Grease nipples on the moving joints of a log grapple get knocked off by logs. This part surrounds one nipple and takes the blows. The nipple stands 15 mm above a flat steel seat, and the strap of a dust cap, fitted to one in four, reaches 10.7 mm from the centre. A grease coupler about 16 mm across must still go on. Two of the seats are 50 mm square; the other two are 44 × 50 mm. A year's output needs 1,200.

Logs come from any side, so the guard is a closed ring, welded to its seat. It is turned from S355 tube.

The height is 16 mm, 1 mm over the nipple, so a log slides across the rim. The bore is 22 mm, which clears the strap by 0.3 mm and leaves 3 mm round the coupler. The outside is 40 mm, giving a 9 mm wall that can be dented without closing on the nipple.

At the seat the ring flares to a 48 mm foot. That fits the square seats and overhangs the narrower ones by 2 mm a side.

CAD program (FreeCAD, mm):

```python
"""Nipple cup."""

import FreeCAD as App
import Part
from FreeCAD import Vector

LEAD_IN = 1
CUP_D, CUP_BORE, CUP_H, CUP_FOOT = 40, 22, 16, 4


def turn(profile):
    """Revolves (diameter, z) corners about Z."""
    points = [Vector(d / 2, 0, z) for d, z in profile]
    face = Part.Face(Part.makePolygon(points + points[:1]))
    return face.revolve(Vector(0, 0, 0), Vector(0, 0, 1), 360)


def tube_profile(d, bore, length, edge=LEAD_IN):
    return [(bore + 2 * edge, 0), (d - 2 * edge, 0), (d, edge), (d, length - edge), (d - 2 * edge, length), (bore + 2 * edge, length), (bore, length - edge), (bore, edge)]


def cup_profile():
    foot, ring = CUP_D + 2 * CUP_FOOT, tube_profile(CUP_D, CUP_BORE, CUP_H)
    return [ring[0], (foot, 0), (foot, LEAD_IN), (CUP_D, LEAD_IN + CUP_FOOT), *ring[3:]]


cup = turn(cup_profile())

result = cup
Part.show(result)
```
